- Closes one end of a pivot at the tail of a robot's forearm and clamps the bearing there. One cap on each end of the pin.
- Datum: the outer face of the bearing's thin cover ring, square to the pin.
- The pin is 35 mm thick, ends 3.8 mm below the datum and has an M12 thread in its end.
- The bearing's inner ring has a 35 mm bore and a 47 mm shoulder. All the clamping force must go into it, not into the pin.
- The link round the bearing turns against the cap. Its face stands 0.7 mm above the datum, it is 110 mm deep, and its bearing bore is 62 mm.
- An M12 hexagon bolt, 18 mm across flats and drilled for grease, pulls with 16 kN.
- Dust must be kept off the bearing. 600 a year.

The cap has to press on a narrow ring and yet cover a wide hole. A 45 mm boss, 1.5 mm high, bears on the inner ring. It lifts the 90 mm disc 0.8 mm clear of the turning link, and the disc overlaps the 62 mm bore by 14 mm all round, which leaves dust a long narrow gap.

A 34.9 mm spigot centres the cap in the bearing. It is 2.5 mm long and stops 1.3 mm short of the pin, so the bolt's pull goes to the bearing.

Bolt head and boss bend the cap with about 62 N m. Counting only the 9 mm thick middle beside the 13.5 mm hole, that is about 210 N/mm², so I use heat-treated 42CrMo4. It is turned from bar, spigot and boss first, so they run true to each other.

The part in build123d (millimetres):

```python
"""Tail cap."""

from build123d import *

SMALL = dict(pin=35, bearing=62, width=18, cup=14, seal=55, seal_t=7, spacer=45, hub=60)
CAP_T = 5
CAP_BOSS = 1.5
CAP_SPIGOT = 2.5
TAIL_CAP = 90
CLEAR = {3: 3.4, 4: 4.5, 5: 5.5, 6: 6.6, 8: 9, 10: 11, 12: 13.5, 16: 17.5, 20: 22}


def turned(*outline):
    """The sketch of a turned piece's half section, from (diameter, z) corners."""
    with BuildSketch(Plane.XZ) as section:
        Polygon(*[(d / 2, z) for d, z in outline], align=None)
    return section.sketch


size = SMALL
d = TAIL_CAP
bolt = 12

spigot, top = size["pin"] - 0.1, CAP_BOSS + CAP_T
with BuildPart() as cap:
    revolve(turned((CLEAR[bolt], -CAP_SPIGOT), (spigot - 1, -CAP_SPIGOT), (spigot, 0.5 - CAP_SPIGOT), (spigot, 0), (size["spacer"], 0), (size["spacer"], CAP_BOSS),
                   (d, CAP_BOSS), (d, top - 1.5), (d - 3, top), (CLEAR[bolt], top)), Axis.Z)

result = cap.part
```
